- Front cover of a racing drone. It holds the camera and swings open 120° about its lower edge to free the battery.
- Datum: body axis, z forward from the body's rear seam, y up.
- Behind it is a round collar, 64.4 mm across, ending at z 155. Notches at top and bottom are 6.8 mm wide and reach back to z 142.8.
- Cross pins at z 147: a removable 1.6 mm pin at y +29.7 and a fixed 1.5 mm hinge pin at y −29.7.
- Camera tilt axis at z 201, along x. The lens is 14.5 mm across, reaches 20 mm from that axis and must swing from straight ahead to 55° up.
- The camera's bracket seats at z 186 with two M2 screws from behind, at x ±18.
- Flown outdoors and opened by renters at every pack change. 300 a year.

A renter handles this cover at every pack change, so the two tabs matter most. Each is 6 mm wide, flares into the rim with 2.5 mm radii and carries two ribs that run on inside the shell. The pin holes are drilled through the ribs, just inside the tab's plate, after moulding.

The shell is PC-ABS, 1.6 mm thick, moulded in a plain two-plate tool parted at the rim. A 0.5 mm gap to the collar keeps the rims from touching before the pins line up.

The camera's slot is about 21 mm wide, which leaves some 3 mm on each side of the lens. It reaches about 10.6 mm below the axis but 19.4 mm above, since the view tilts up; the lens meets its ends at 11° down and 63° up. The slot's rim is rounded 0.3 mm, because a feather edge wouldn't fill.

Two bosses hold heat-set inserts for the bracket, so no screw shows outside.

CAD program (CadQuery, mm):

```python
"""Nose."""

import math
import cadquery as cq

TUBE_R = 32.5
WALL = 1.6
DRAFT = 0.5
TAPER = math.tan(math.radians(DRAFT))
COLLAR_R = 32.2
JOINT_Z, JOINT_GAP = 155, 0.5
NOSE_Z = JOINT_Z + JOINT_GAP
NOSE = ((NOSE_Z, COLLAR_R), (190, 25.6), (222, 6.3))  # (station, radius) on one arc
SLOT_W, SLOT_TOP = 21, 19.5  # camera slot
SLOT_RIM_R = 0.3  # a feather edge wouldn't fill
BOSS_D = 6
INSERT_D, INSERT_L = 3, 4  # M2 heat-set inserts
PIN_Y = 29.7
PIN_Z = 147
PIN_HOLE_D = 1.7
HINGE_HOLE_D = 1.6
TAB_W = 6
TAB_END_Z = 144
TAB_ROOT_R = 2.5
TAB_PLAY = 0.4
TAB_INNER_Y, TAB_RIB_Z, TAB_RIB_T, TAB_RIB_X = 24.5, 191, 1.4, 1.8
PIVOT_Z = 201
BRACKET_Z = 183
BRACKET_T = 3
BRACKET_HOLES = 36


def skin_radius(profile, z, wall=0):
    arc = cq.Edge.makeThreePointArc(*[cq.Vector(r, 0, station) for station, r in profile])
    center = arc.arcCenter()
    return center.x + math.sqrt((arc.radius() - wall) ** 2 - (z - center.z) ** 2)


def ogive(profile, wall=0, ends=None):
    """The body of revolution under an arc; with a wall, the room inside it."""
    first, last = ends or (profile[0][0], profile[-1][0])
    points = [(skin_radius(profile, z, wall), z) for z in (first, (first + last) / 2, last)]
    return (
        cq.Workplane("XZ")
        .moveTo(*points[0])
        .threePointArc(points[1], points[2])
        .lineTo(0, last)
        .lineTo(0, first)
        .close()
        .revolve(360, (0, 0, 0), (0, 1, 0))
    )


def turned(*outline):
    """A round part from its half section, as (radius, height)."""
    return cq.Workplane("XZ").polyline(outline).close().revolve(360, (0, 0, 0), (0, 1, 0))


def tab_outline(play, end_z):
    """A nose tab seen from outside, flaring into the rim; with play, its notch."""
    half, rim = TAB_W / 2 + play, NOSE_Z - play * JOINT_GAP / TAB_PLAY
    tip = half - 2 * (rim - end_z) * TAPER
    points = [
        (-tip, end_z), (tip, end_z), (half, rim), (half + 4, rim),
        (half + 4, rim + 1), (-half - 4, rim + 1), (-half - 4, rim), (-half, rim),
    ]
    roots = cq.selectors.BoxSelector((-half - 1, rim - 0.01, -1), (half + 1, rim + 0.01, 1))
    return cq.Sketch().polygon(points + points[:1]).vertices(roots).fillet(TAB_ROOT_R)


def insert_hole(depth):
    """Seat of an insert, and a tapered pin that cores the boss out behind it."""
    r, seat = INSERT_D / 2, INSERT_L + 1
    return turned((0, 0), (r, 0), (r, seat), (r - 2 * (depth - seat) * TAPER, depth), (0, depth))


def pin_hole(y, d):
    return cq.Workplane("YZ").moveTo(y, PIN_Z).circle(d / 2).extrude(TUBE_R, both=True)


def nose_tabs():
    """Two tabs below the rim, each stiffened by two ribs that run on inside."""
    tip, root = TAB_RIB_T / 2, TAB_RIB_T / 2 + (TAB_RIB_Z - TAB_END_Z) * TAPER
    inner = COLLAR_R - WALL
    in_wall = [(skin_radius(NOSE, z, WALL / 2), z) for z in (NOSE_Z + (TAB_RIB_Z - NOSE_Z) * k / 3 for k in range(4))]
    rib = (
        cq.Workplane("XZ")
        .polyline([(-tip, TAB_END_Z), (tip, TAB_END_Z), (root, TAB_RIB_Z), (-root, TAB_RIB_Z)])
        .close()
        .extrude(TUBE_R, both=True)
    )
    side = (
        cq.Workplane("YZ")
        .polyline([(TAB_INNER_Y, TAB_END_Z), (inner + WALL / 2, TAB_END_Z), *in_wall, (TAB_INNER_Y - 0.5, TAB_RIB_Z)])
        .close()
        .extrude(TAB_W, both=True)
    )
    ribs = (
        rib.translate((-TAB_RIB_X, 0, 0))
        .union(rib.translate((TAB_RIB_X, 0, 0)))
        .intersect(side.union(side.rotate((0, 0, 0), (0, 0, 1), 180)))
    )
    ring = turned((inner + 0.3, TAB_END_Z), (COLLAR_R - 0.3, TAB_END_Z), (COLLAR_R - 0.1, NOSE_Z), (inner + 0.1, NOSE_Z))
    return (
        cq.Workplane("XZ")
        .placeSketch(tab_outline(0, TAB_END_Z))
        .extrude(TUBE_R, both=True)
        .intersect(ring)
        .union(ribs)
    )


def nose_skin():
    """The ogive with the camera's slot."""
    slot = (
        cq.Workplane("XY", origin=(0, 0, PIVOT_Z - 4))
        .moveTo(0, (SLOT_TOP - SLOT_W / 2) / 2)
        .slot2D(SLOT_TOP + SLOT_W / 2 - 0.4, SLOT_W - 0.4, 90)
        .extrude(30, taper=-2 * DRAFT)
    )
    return (
        ogive(NOSE)
        .cut(slot)
        .faces()
        .sort(lambda f: f.Area())[-1]
        .edges()
        .filter(lambda e: e.BoundingBox().zmin > BRACKET_Z)
        .fillet(SLOT_RIM_R)
    )


def nose_room():
    seat = BRACKET_Z + BRACKET_T
    x = BRACKET_HOLES / 2
    webs = (
        cq.Workplane("XY", origin=(0, 0, seat))
        .pushPoints([(x + 4, 0), (-x - 4, 0)])
        .rect(8, 3)
        .extrude(30, taper=-2 * DRAFT)
    )
    boss = turned((0, 0), (BOSS_D / 2, 0), (BOSS_D / 2 + 60 * TAPER, 30), (0, 30))
    hole = insert_hole(14)
    room = ogive(NOSE, WALL, (NOSE_Z, NOSE[-1][0] - 3)).cut(nose_tabs()).cut(webs)
    for place in ((x, 0, seat), (-x, 0, seat)):
        room = room.cut(boss.translate(place))  # bosses for the camera bracket
        room = room.union(hole.translate(place))
    return room


def make_nose():
    above_rim = cq.Workplane("XY", origin=(0, 0, NOSE_Z)).rect(3 * TUBE_R, 3 * TUBE_R).extrude(2 * TUBE_R)
    return (
        nose_skin()
        .cut(nose_room())
        .union(nose_tabs().cut(above_rim))
        .cut(pin_hole(PIN_Y, PIN_HOLE_D))
        .cut(pin_hole(-PIN_Y, HINGE_HOLE_D))
    )


result = make_nose()
```
